Opposite its motor, a robot's thigh turns on a fixed M3 screw. The part wanted here holds that screw and closes the hip box.

Positions are in the part's plane: x outward from the vertical hip axis, z up from the thigh axis.
- Pivot screw: M3, at (26, 0), clamped in this part with a nut on the inner side.
- Box plates, 4.6 to 5.4 mm thick, end here with two tabs each, 3.5 mm wide at x = ±6.75, centred at z = 12.5 (top) and z = −12 (floor). An M3 screw enters the top plate at x = 0.
- The hip's servo lies on the floor plate. The end of its flange, 12 mm wide and 2.5 mm thick, spans z = −9.5 to −7 and reaches 1.6 mm into this part. It has no other hold at this end.
- Frames above and below leave z = −22 to 20.
- Load: up to 13 N at the pivot, in a landing.
- Six per robot, 3,000 a year.

With only one screw to carry, this cheek can narrow to a nose. It runs in two arcs from a 35 mm high back to a 4 mm radius round the pivot. A 3.6 mm hole there leaves 2.2 mm of wall. In a landing that wall sees 13 / (2 × 2.2 × 5) = 0.6 MPa, so the slim nose is safe.

The part is laser-cut from 5 mm acrylic and needs no drilling, since the screw is clamped here and turns elsewhere.

The servo's flange gets a slot 3.1 mm high. It captures the flange from above and below, so this end of the servo needs no screw and simply slides in as the cheek closes the box. The slot is 17.3 mm wide and runs into the floor plate's tab slots, which makes one continuous opening.

The tab slots are 5.5 mm high, for the thickest sheet. An oval window of 24 by 9 mm lightens the middle.

CAD program (CadQuery, mm):

```python
"""Hip pivot cheek."""

from math import atan2, cos, degrees, radians, sin
import cadquery as cq

T, SHEET_TOL = 5, 0.4  # cast acrylic, for every plate; it comes 4.6 to 5.4 thick
PLAY = 0.3  # between cut faces, and round a bought part
SLOT = T + SHEET_TOL + 0.1  # takes the thickest sheet
SCREW_HOLE = 3.6  # clears M3, and is wide enough for the laser
FLANGE_Z = 16
FLANGE_T = 2.5
COXA = 26
CHEEK_H, CHEEK_BACK = 35, 12
HIP_TOP_Z = 12.5
HIP_TOP_W = 17
HIP_SERVO_Z = 9  # its base, below the nuts of the top plate
HIP_FLOOR_Z = HIP_SERVO_Z - FLANGE_Z - FLANGE_T - T / 2
HIP_TAB_W = 3.5
HIP_TAB_X = (HIP_TOP_W - HIP_TAB_W) / 2
HIP_NOSE_R, HIP_EYE, HIP_EYE_X = 4, (24, 9, 3), 4  # the pivot cheek's nose and its oval window


def polar(centre, radius, angle):
    return centre[0] + radius * cos(radians(angle)), centre[1] + radius * sin(radians(angle))


def bearing(start, end):
    """Direction from start to end."""
    return degrees(atan2(end[1] - start[1], end[0] - start[0]))


def oval(length, width, end_radius):
    """Four tangent arcs, long along x."""
    centre = length / 2 - end_radius
    side_radius = (centre**2 + width**2 / 4 - end_radius**2) / (width - 2 * end_radius)
    x, y = polar((centre, 0), end_radius, bearing((0, width / 2 - side_radius), (centre, 0)))
    return (
        cq.Workplane("XY")
        .moveTo(x, -y)
        .threePointArc((length / 2, 0), (x, y))
        .threePointArc((0, width / 2), (-x, y))
        .threePointArc((-length / 2, 0), (-x, -y))
        .threePointArc((0, -width / 2), (x, -y))
        .close()
    )


def hip_box_holes():
    """In a hip cheek: the tabs of top and floor plate, and the screw."""
    return (
        cq.Workplane("XY")
        .pushPoints([(s * HIP_TAB_X, z) for s in (1, -1) for z in (HIP_TOP_Z, HIP_FLOOR_Z)])
        .rect(HIP_TAB_W + PLAY, SLOT)
        .pushPoints([(0, HIP_TOP_Z)])
        .circle(SCREW_HOLE / 2)
    )


top = CHEEK_H / 2
rise = top - HIP_NOSE_R
neck_radius = ((COXA - CHEEK_BACK) ** 2 + rise**2) / (2 * rise)  # runs level into the nose

cheek = (
    cq.Workplane("XY")
    .moveTo(CHEEK_BACK, top)
    .lineTo(-CHEEK_BACK, top)
    .lineTo(-CHEEK_BACK, -top)
    .lineTo(CHEEK_BACK, -top)
    .radiusArc((COXA, -HIP_NOSE_R), neck_radius)
    .threePointArc((COXA + HIP_NOSE_R, 0), (COXA, HIP_NOSE_R))
    .radiusArc((CHEEK_BACK, top), neck_radius)
    .close()
    .extrude(T)
)
cheek = cheek.cut(oval(*HIP_EYE).extrude(T).translate((HIP_EYE_X, 0, 0)))
cheek = cheek.cut(hip_box_holes().extrude(T))
cheek = cheek.cut(  # takes the servo's flange
    cq.Workplane("XY")
    .center(0, HIP_FLOOR_Z + (T + FLANGE_T) / 2)
    .rect(HIP_TOP_W + PLAY, FLANGE_T + 2 * PLAY)
    .extrude(T)
)
cheek = cheek.cut(cq.Workplane("XY").center(COXA, 0).circle(SCREW_HOLE / 2).extrude(T))

result = cheek
```
